A toy drone measures its height with an infrared diode that shines at the floor, and a receiver 26.8 mm away on the same board. Light must not get from one to the other inside the hull. Design the screen round the diode.

Measure down from the board's underside. The diode hangs lens down. Its flange, 3.8 mm across and 1 mm thick, has its lens side at 3.8 mm; the body is 3.0 mm across and ends 4.2 mm further down. The hull is of translucent PP. Its floor lies from 9.2 to 10.2 mm, with a 5.3 mm round opening on the diode's axis. A battery pouch stands 3.4 mm from that axis, and on the other side the hull's wall comes within 3.3 mm of it.

The screen goes onto the soldered diode before the board is lowered into the hull. It sees only light knocks. 200,000 a year.

The screen has to be opaque from the board right through the floor, so it is a black PP sleeve 10.5 mm long. Its upper end meets the board, and its lower end stands 0.3 mm out of the hull.

It is 5.7 mm across at most, which leaves about 0.5 mm to the battery and to the hull's wall. The last 1.5 mm narrows to 4.9 mm, so it drops into the 5.3 mm opening with 0.2 mm all round as the board goes down.

Inside, three ribs in a 3.2 mm seat grip the 3.0 mm diode, and a ledge lies below its flange. With the ledge 3.8 mm from the upper end, ledge and board would stop the sleeve at the same moment, so a diode soldered 0.2 mm too far out would leave a 0.2 mm gap at the board, where light gets out. So the ledge lies 0.2 mm lower, 4.0 mm from the upper end. Then the board sets the depth, without a gauge. The shoulder above the nose is hardly wider than the opening, so the press fit does the holding. Above the ledge a 4 mm bore shuts in the flange and the diode's back. Below the seat the bore narrows to a 2.6 mm aperture.

A plain 2.9 mm seat would grip too hard. Stretched by 0.1 mm, the PP presses on the diode with about 12 MPa. Over 2.5 mm of length, at a friction of 0.25, that takes π x 3.0 x 2.5 x 12 x 0.25 = 70 N to push on, or 35 N on each soldered leg, where such legs are commonly tested at 10 N. So the seat is 3.2 mm wide, with three ribs 0.3 mm wide that leave 2.9 mm between them and begin 5.9 mm from the upper end. The diode crushes these over about 1 mm, the edge of its dome included, at some 45 MPa: 3 x 0.3 x 1 x 45 x 0.25 = 10 N in all, or 5 N on each leg, which still holds so light a sleeve. Further down the ribs run out in the narrowing bore, so the mould's core draws straight out.

The part in CadQuery (millimetres):

```python
"""Emitter sleeve. Screens the downward emitter from the receiver: it shuts in the diode's flange and back, up to the board.

z = 0 is the sleeve's lower end, 10.5 mm below the board's underside, and z runs up to the board.
BELLY_Z, SLEEVE_Z, CELL_Z and BOARD_Z are heights in the drone."""

import math
import cadquery as cq

WALL = 1.0
DRAFT = 1  # degrees, on the outside and in the wide bore
LEAD_IN = 0.3
BELLY_Z = 5.5
DIODE_D = 3
DIODE_PRESS = 0.1  # between the ribs in the seat
SLEEVE_D, SLEEVE_Z, SLEEVE_LEDGE, APERTURE = 5.7, 5.2, 6.5, 2.6  # the ledge stays 0.2 below the diode's flange, so that the board stops the sleeve
SLEEVE_NOSE, SLEEVE_STEP, SLEEVE_SEAT, SLEEVE_BORE = 4.9, 1.5, 3, 4
SEAT_PLAY, RIB_W, RIB_TOP = 0.2, 0.3, 4.6  # three ribs in the seat are crushed by the diode, so that its legs are spared
CELL = (20, 22, 7)
PAD_SQUEEZED = 1.1
CELL_Z = BELLY_Z + WALL + PAD_SQUEEZED
BOARD_Z = CELL_Z + CELL[2] + PAD_SQUEEZED
SLEEVE_L = BOARD_Z - SLEEVE_Z


def lean(height, angle=DRAFT):
    return height * math.tan(math.radians(angle))


def sleeve_room():
    seat, grip = (DIODE_D + SEAT_PLAY) / 2, (DIODE_D - DIODE_PRESS) / 2
    room = (
        cq.Workplane("XZ")
        .polyline([(0, 0), (APERTURE / 2, 0), (seat, SLEEVE_LEDGE - SLEEVE_SEAT), (seat, SLEEVE_LEDGE - 0.2), (seat + 0.2, SLEEVE_LEDGE), (SLEEVE_BORE / 2, SLEEVE_LEDGE),
                   (SLEEVE_BORE / 2 + lean(SLEEVE_L - SLEEVE_LEDGE), SLEEVE_L), (0, SLEEVE_L)])
        .close()
        .revolve(360, (0, 0), (0, 1))
    )
    # the ribs run out in the narrowing bore below, so that the core draws
    ribs = (
        cq.Workplane("XY")
        .polarArray(grip, 90, 360, 3)
        .rect(WALL, RIB_W, centered=(False, True))
        .extrude(RIB_TOP)
    )
    return room.cut(ribs)


radius, nose = SLEEVE_D / 2, SLEEVE_NOSE / 2
sleeve = (
    cq.Workplane("XZ")
    .polyline([(0, 0), (nose - LEAD_IN, 0), (nose, LEAD_IN), (nose, SLEEVE_STEP), (radius - lean(SLEEVE_L - SLEEVE_STEP), SLEEVE_STEP), (radius, SLEEVE_L), (0, SLEEVE_L)])
    .close()
    .revolve(360, (0, 0), (0, 1))
    .cut(sleeve_room())
)

result = sleeve
```
